Each end of a ceiling lamp needs a cover over its wiring chamber, tight against hose jets and tough enough for knocks from ladders: 10,000 a year. It laps 4 mm over a housing with half-corners (43.3, 3), (59, 30.9), (60, 49.3), (43.9, 78.5), (24.5, 85), in y from the centre plane and h from the lamp's back. Distances from the housing's end then fix the inside: a sponge gasket on a plate's rim starts at 10.3 mm and is to be pressed to 2.6 mm, M4 threaded posts at (±32, 12.5) and (±43, 50) end at 22 mm, and a terminal block at |y| up to 26, h 58 to 74, reaches 26 mm. An M20 × 1.5 gland with 10 mm of thread and a washer 1.2 mm thick when tight enters at (0, 44) and needs 8 mm engaged; the cover itself may not pass 50 mm. M4 × 12 screws hold it to the posts, each with a bonded seal under its head, 9 mm across and 1 mm thick, that keeps water out of the screw hole.

A deep cup with wells, a shoulder and a threaded entry suits die casting in A380, powder coated, with the parting at the mouth. The outside has 2° of draft, the core 2.5°.

The skirt's 2 mm wall clears the housing by 1 mm at the mouth. Behind it, a shoulder 16.9 mm deep presses the gasket. The cap stops on the posts, not on the sponge, because the floors of the four screw wells meet them at 26 mm from the mouth.

The wells are 13 mm deep, so the screws are short and their heads lie below the face. Their 3 mm floors take the clamping load.

The end wall is only 3 mm thick, too little for the entry thread. A six-sided boss adds 5 mm outside and a collar 2 mm inside. That makes 10 mm, of which 8.5 mm is engaged past washer and chamfer. The boss also gives the washer a flat seat.

CAD program (FreeCAD, mm):

```python
"""End cap.

x and y are the brief's y and h; z runs outward from the mouth, so it is 4 mm more than the distance from the housing's end.
"""

from math import asin, cos, pi, radians, sin, tan

import FreeCAD as App
import Part
from FreeCAD import Vector

HALF_WIDTH, HEIGHT = 63, 88
CORNERS = [(45, 0), (62, 30), (HALF_WIDTH, 50), (46, 81), (25, HEIGHT)]  # one side of the cap's mouth
CORNER_RADII, LEAST_RADIUS = [5, 12, 12, 12, 15], 2.5
PAD_GAP = 6.3
GASKET_GAP = 2.6
PLATE = 4
BOSS_DRAFT = 3
CAST_RADIUS = 0.8
CAP_LENGTH, CAP_DRAFT, CAP_EDGE, SKIRT = 42, 2, 2, 2
LAP, CAP_FLOOR, CHAMBER_INSET, CORE_DRAFT = 4, 3, 6.2, 2.5
ENTRY_H = HEIGHT / 2
ENTRY_D = 20
HEX_FLATS, HEX_HEIGHT, HEX_CORNER = 32, 5, 3
COLLAR_D, COLLAR_HEIGHT, ENTRY_CHAMFER = 27, 2, 0.3
WELLS = [(32, 12.5), (43, 50)]
WELL_D, WELL_DEPTH, WELL_FLOOR, WELL_BOSS, WELL_HOLE = 12, 13, 3, 16, 4.8
SHOULDER = LAP + PAD_GAP + PLATE + GASKET_GAP


def both_sides(half):
    """The places of one side, then their mirror images, in order round the section."""
    return [*half, *((-y, h) for y, h in reversed(half))]


def corner_arcs(points, radii, inset=0):
    """Start, middle and end of the arcs that round a polygon's corners, so far inside it."""
    corners = [Vector(x, y, 0) for x, y in points]
    arcs = []
    for i, (corner, radius) in enumerate(zip(corners, radii)):
        along, onward = corner - corners[i - 1], corners[(i + 1) % len(corners)] - corner
        a = Vector(along.y, -along.x, 0).normalize()
        b = Vector(onward.y, -onward.x, 0).normalize()
        centre = corner - (a + b) * ((inset + radius) / (1 + a.dot(b)))
        ends = [centre + n * radius for n in (a, (a + b).normalize(), b)]
        arcs.append([(p.x, p.y) for p in ends])
    return arcs


def section(arcs, z):
    """A closed wire at that height, through the arcs in turn, with lines across the gaps."""
    arcs = [[Vector(x, y, z) for x, y in arc] for arc in arcs]
    edges = []
    for i, arc in enumerate(arcs):
        last = arcs[i - 1][-1]
        if not last.isEqual(arc[0], 1e-6):
            edges.append(Part.LineSegment(last, arc[0]).toShape())
        edges.append(Part.Arc(*arc).toShape())
    return Part.Wire(edges)


def rounded(points, radii, height, draft, inset=0, z=0):
    """A block on a polygon with rounded corners, narrowed by its draft from z upward."""
    narrowing = height * tan(radians(draft))
    top_radii = [radius - narrowing for radius in radii]
    bottom = section(corner_arcs(points, radii, inset), z)
    top = section(corner_arcs(points, top_radii, inset + narrowing), z + height)
    return Part.makeLoft([bottom, top], True, True)


def inset_radii(inset):
    """The corner radii all round the section, so far inside the cap's mouth."""
    radii = [max(radius - inset, LEAST_RADIUS) for radius in CORNER_RADII]
    return radii + radii[::-1]


def faceted(inset, height, draft, z=0):
    """A block on the faceted section, so far inside the cap's mouth."""
    return rounded(both_sides(CORNERS), inset_radii(inset), height, draft, inset, z)


def edges_at(part, z, reach=2 * HEIGHT):
    """The edges of a part that lie flat at that height, within reach of the entry."""
    box = App.BoundBox(-reach, ENTRY_H - reach, z - 0.05, reach, ENTRY_H + reach, z + 0.05)
    return [edge for edge in part.Edges if box.isInside(edge.BoundBox)]


def pins(places, d, z, height):
    """Round bosses or cored holes that are d across at z and narrow by their draft."""
    tip = d / 2 - abs(height) * tan(radians(BOSS_DRAFT))
    direction = Vector(0, 0, 1 if height > 0 else -1)
    return [Part.makeCone(d / 2, tip, abs(height), Vector(x, y, z), direction) for x, y in places]


# Both ends take the same cap
floor, seat = CAP_LENGTH - CAP_FLOOR, CAP_LENGTH - WELL_DEPTH
foot = seat - WELL_FLOOR


def chamber(z):
    """The chamber's section round the lower wells, narrowed by the draft above its foot."""
    draft = (z - foot) * tan(radians(CORE_DRAFT))
    base = CHAMBER_INSET + (foot - SHOULDER) * tan(radians(CORE_DRAFT))
    inset = base + draft
    boss = WELL_BOSS / 2 - (floor - foot) * tan(radians(BOSS_DRAFT)) + draft
    blend = 1.5 - draft
    x, y = WELLS[0]
    h = inset + blend
    tilt = asin((y - h) / (boss + blend))
    reach = (boss + blend) * cos(tilt)
    middle = tilt / 2 - pi / 4
    near = (x - reach + blend * cos(tilt), h + blend * sin(tilt))
    far = (x + reach - blend * cos(tilt), h + blend * sin(tilt))
    right = [
        [(x - reach, inset), (x - reach + blend * cos(middle), h + blend * sin(middle)), near],
        [near, (x, y + boss), far],
        [far, (x + reach - blend * cos(middle), h + blend * sin(middle)), (x + reach, inset)],
    ]
    left = [[(-px, py) for px, py in reversed(arc)] for arc in reversed(right)]
    radii = [radius - draft for radius in inset_radii(base)]
    return section([*right, *corner_arcs(both_sides(CORNERS), radii, inset), *left], z)


cap = faceted(0, CAP_LENGTH, CAP_DRAFT)
cap = cap.makeFillet(CAP_EDGE, edges_at(cap, CAP_LENGTH))
hex_radius = HEX_FLATS / 2 / cos(pi / 6)
hexagon = [(hex_radius * cos(i * pi / 3), ENTRY_H + hex_radius * sin(i * pi / 3)) for i in range(6)]
cap = cap.fuse(rounded(hexagon, [HEX_CORNER] * 6, HEX_HEIGHT, BOSS_DRAFT, z=CAP_LENGTH))
cap = cap.makeFillet(CAST_RADIUS, edges_at(cap, CAP_LENGTH, HEX_FLATS))

# The skirt laps over the housing; the shoulder behind it bears on the gasket
cap = cap.cut(faceted(SKIRT, SHOULDER, CORE_DRAFT))
cap = cap.makeFillet(CAST_RADIUS, edges_at(cap, SHOULDER))
cap = cap.cut(faceted(CHAMBER_INSET, foot - SHOULDER, CORE_DRAFT, SHOULDER))

# The bosses of the lower wells blend into the chamber's wall; the upper ones stand free
core = Part.makeLoft([chamber(foot), chamber(floor)], True, True)
cap = cap.cut(core).removeSplitter()
cap = cap.fuse(pins(both_sides(WELLS[1:]), WELL_BOSS, floor, foot - floor))
cap = cap.fuse(pins([(0, ENTRY_H)], COLLAR_D, floor, -COLLAR_HEIGHT))
cap = cap.makeFillet(CAST_RADIUS, edges_at(cap, floor))
cap = cap.cut(pins(both_sides(WELLS), WELL_D, CAP_LENGTH, -WELL_DEPTH))
cap = cap.makeFillet(CAST_RADIUS, edges_at(cap, seat))
cap = cap.cut(pins(both_sides(WELLS), WELL_HOLE, foot, WELL_FLOOR))
top = CAP_LENGTH + HEX_HEIGHT
cap = cap.cut(Part.makeCylinder(ENTRY_D / 2, top, Vector(0, ENTRY_H, 0)))
cap = cap.cut(
    Part.makeCone(
        ENTRY_D / 2, ENTRY_D / 2 + ENTRY_CHAMFER, ENTRY_CHAMFER, Vector(0, ENTRY_H, top - ENTRY_CHAMFER)
    )
)

result = cap
Part.show(result)
```
